- Holds the outer ring of a motor's front ball bearing, 25 × 32 × 4 mm, against a lip in the motor case, so that the shaft can't move along its axis.
- Thrust is 107 N at the peak, in either direction.
- Datum: the bearing's exposed face, which stands 0.1 mm proud of its seat.
- The bearing sits in an aluminium hub of 38 mm outside diameter that reaches 4 mm past the datum. The rotor spins round the hub, so its outside can't grow.
- The shaft inside is 27 mm in diameter and turns at 3,000 rpm. A shoulder on it passes 5 mm above the datum.
- The retainer may touch only the outer ring.
- It must come out again to change the bearing.
- Yearly need: 2,400.

Screws are the usual answer, but the hub leaves only 3 mm between the 32 mm bearing and its outside. An M2 hole there would have 0.5 mm of metal on each side. So the retainer is itself the screw: a ring threaded M34 × 0.5, which leaves the hub a 2 mm wall.

It is turned from 304 tube, 4 mm high, and ends 1 mm short of the shaft's shoulder. The thread takes the upper 2.5 mm. Below it a plain nose of 32 mm diameter, 1.5 mm long, passes the end of the hub's thread and presses on the bearing. The 30 mm bore keeps the nose on the outer ring and clears the shaft by 1.5 mm.

The 107 N is small for a thread this size; its job is to clamp evenly. Two slots, 4 mm wide and 1 deep, take a face spanner.

The part in OpenSCAD (millimetres):

```openscad
// Large bearing retainer. Screws into the hub and clamps the front bearing's outer ring on the case's lip, so that it takes the wave generator's thrust both ways.

$fn = 96;

LOCK_D = 34;
LOCK_H = 4;
LOCK_SLOT = 4;
NUT_T = 2.5;
ball_d = 32;

bore = ball_d - 2;
nose = ball_d;
thread_z = LOCK_H - NUT_T;
chamfer = 0.3;
slot_depth = 1;
eps = 0.01;

module large_retainer_outline() {
    polygon([
        [bore / 2, 0],
        [nose / 2, 0],
        [nose / 2, thread_z],
        [LOCK_D / 2 - chamfer, thread_z],
        [LOCK_D / 2, thread_z + chamfer],
        [LOCK_D / 2, LOCK_H],
        [bore / 2, LOCK_H]
    ]);
}

difference() {
    rotate_extrude() large_retainer_outline();
    // slots for a face spanner
    translate([-LOCK_D / 2 - 1, -LOCK_SLOT / 2, LOCK_H - slot_depth])
        cube([LOCK_D + 2, LOCK_SLOT, slot_depth + eps]);
}
```
